Road wheel for a light indoor toy car, 200,000 a year.

The datum is the tip of the drive shaft, on its axis.
- Shaft: 5.4 mm round with flats 3.7 mm apart where they begin, 7.8 mm inboard of the tip, narrowing by 0.5° a side to 5.26 and 3.56 mm at the tip; plastic, with a pilot hole 5.2 mm deep in its tip for a 2.2 × 7 mm tapping screw, head 4.2 mm across and 1.8 high.
- Tyre: a plain silicone ring, 39 mm outside, round section 3 mm thick. It must not creep or come off, and is fitted by hand.
- The tyre's middle runs level with the shaft's tip.
- The car's frame comes within 3 mm inboard of the tip, 19.7 mm from the axis.
- Outboard there is 4.5 mm of room beyond the tip.
- Load 0.5 N; torque 35 mN m if the wheel is held while the motor pulls.
- The buyer fits it with a screwdriver.

The shaft's flats must carry the torque, so the hub has a matching socket 2.8 mm deep, and the screw only keeps the wheel on. The screw's head sits on a 2.6 mm floor, so 4.4 mm of thread enters the shaft, short of the hole's end.

ABS is stiff, cheap and bright. The mould opens along the axle, with two slides for the tyre's groove. The rim is 35.6 mm across and 4 mm wide. The groove's centre circle is 0.6 mm larger in radius than the tyre's, which stretches the ring by 0.6/18 = 3 % and holds it without glue. It beds in 0.7 mm deep.

A web 1.2 mm thick would flex under a side knock, so a cross of ribs 1.1 mm thick joins hub and rim. Eight 1.3 mm holes lie along the cross, four in the hub and four in small bosses. The hub ends 4.3 mm beyond the shaft's tip, and the screw's head is almost flush with it.

The model, in CadQuery:

```python
"""Wheel. Z points outward along the axle; the rim's inner face lies at z = 0 and the shaft's tip at z = 2."""

import math
import cadquery as cq

DRAFT = 0.6
SHAFT_D = 5.4
SHAFT_FLATS = 3.7
RUN = 0.2
TYRE_D, TYRE_CORD, TYRE_GRIP = 39, 3, 0.6  # the tyre as moulded; its groove is larger by the grip all round, and stretches it 3 %
RIM_D, RIM_BORE, RIM_W, WEB_Z = 35.6, 29.4, 4, (0.5, 1.7)
WHEEL_HUB_D, WHEEL_HUB_Z, WHEEL_SOCKET_Z, WHEEL_SEAT_Z = 7.6, (-0.8, 6.3), 2, 4.6
LUG_D, LUG_HOLE, LUG_RADII, LUG_TOP, RIB_T, RIB_TOP = 3.6, 1.3, (4.8, 9.7), 5.8, 1.1, 3.4
HUB_SCREW_D = 2.2
HUB_SCREW_HEAD = 4.2


def rods(spots, d, z0, z1, draft):
    """Round pins or holes at the spots, d across at z0 and narrowing by the draft toward z1."""
    h = abs(z1 - z0)
    rod = cq.Solid.makeCone(
        d / 2, d / 2 - h * math.tan(math.radians(draft)), h, cq.Vector(0, 0, 0), cq.Vector(0, 0, z1 - z0)
    )
    return level(z0).pushPoints(spots).eachpoint(lambda loc: rod.moved(loc), True)


def flatted(d, flats, plane):
    """A circle with two flats."""
    r, y = d / 2, flats / 2
    x = math.sqrt(r**2 - y**2)
    return (
        plane.moveTo(-x, -y)
        .lineTo(x, -y)
        .threePointArc((r, 0), (x, y))
        .lineTo(-x, y)
        .threePointArc((-r, 0), (-x, -y))
        .close()
    )


def level(z):
    return cq.Workplane("XY", origin=(0, 0, z))


def polar(r, angle):
    return r * math.cos(angle), r * math.sin(angle)


ORIGIN = [(0, 0)]

low, high = WHEEL_HUB_Z

rim = (
    cq.Workplane("XZ")
    .polyline([
        (0, WEB_Z[0]), (RIM_BORE / 2 - 2.4, WEB_Z[0]), (RIM_BORE / 2 - 2, 0), (RIM_D / 2, 0), (RIM_D / 2, RIM_W),
        (RIM_BORE / 2 + 0.1, RIM_W), (RIM_BORE / 2, WEB_Z[1]), (0, WEB_Z[1]),
    ])
    .close()
    .revolve(360, (0, 0, 0), (0, 1, 0))
)
groove = (
    cq.Workplane("XZ")
    .moveTo((TYRE_D - TYRE_CORD) / 2 + TYRE_GRIP, RIM_W / 2)
    .circle(TYRE_CORD / 2)
    .revolve(360, (0, 0, 0), (0, 1, 0))
)
rib = level(WEB_Z[1]).rect(RIM_BORE + 1, RIB_T).extrude(RIB_TOP - WEB_Z[1], taper=1)

# the hub, a star that blends into the four inner lugs
arm, half = LUG_RADII[0], LUG_D / 2
mid = arm - (arm - half) * math.sqrt(0.5)
hub = level(WEB_Z[1]).moveTo(arm, -half)
for c, s in ((1, 0), (0, 1), (-1, 0), (0, -1)):
    tip, b, blend, next_a = [
        (c * x - s * y, s * x + c * y) for x, y in ((arm + half, 0), (arm, half), (mid, mid), (half, arm))
    ]
    hub = hub.threePointArc(tip, b).threePointArc(blend, next_a)
hub = hub.close().extrude(high - WEB_Z[1], taper=1)

inner, outer = ([polar(r, k * math.pi / 2) for k in range(4)] for r in LUG_RADII)
wheel = (
    rim.cut(groove)
    .union(rib)
    .union(rib.rotate((0, 0, 0), (0, 0, 1), 90))
    .union(hub)
    .union(rods(outer, LUG_D, WEB_Z[1], LUG_TOP, 1))
    .cut(rods(inner + outer, LUG_HOLE, high, WEB_Z[1], DRAFT))
    .union(rods(ORIGIN, WHEEL_HUB_D, WEB_Z[0], low, 2))
    .cut(flatted(SHAFT_D, SHAFT_FLATS, level(low)).extrude(WHEEL_SOCKET_Z - low, taper=0.5))  # takes the TT shaft
)
mouth = cq.selectors.BoxSelector(
    (-SHAFT_D / 2 - 0.2, -SHAFT_D / 2 - 0.2, low - 0.1),
    (SHAFT_D / 2 + 0.2, SHAFT_D / 2 + 0.2, low + 0.1),
    boundingbox=True,
)
wheel = (
    wheel.faces("<Z")
    .edges(mouth)
    .chamfer(0.3)
    .cut(level(low).circle((HUB_SCREW_D + RUN) / 2).extrude(high - low))
    .cut(rods(ORIGIN, HUB_SCREW_HEAD + 0.3, high, WHEEL_SEAT_Z, 2))
)

result = wheel
```
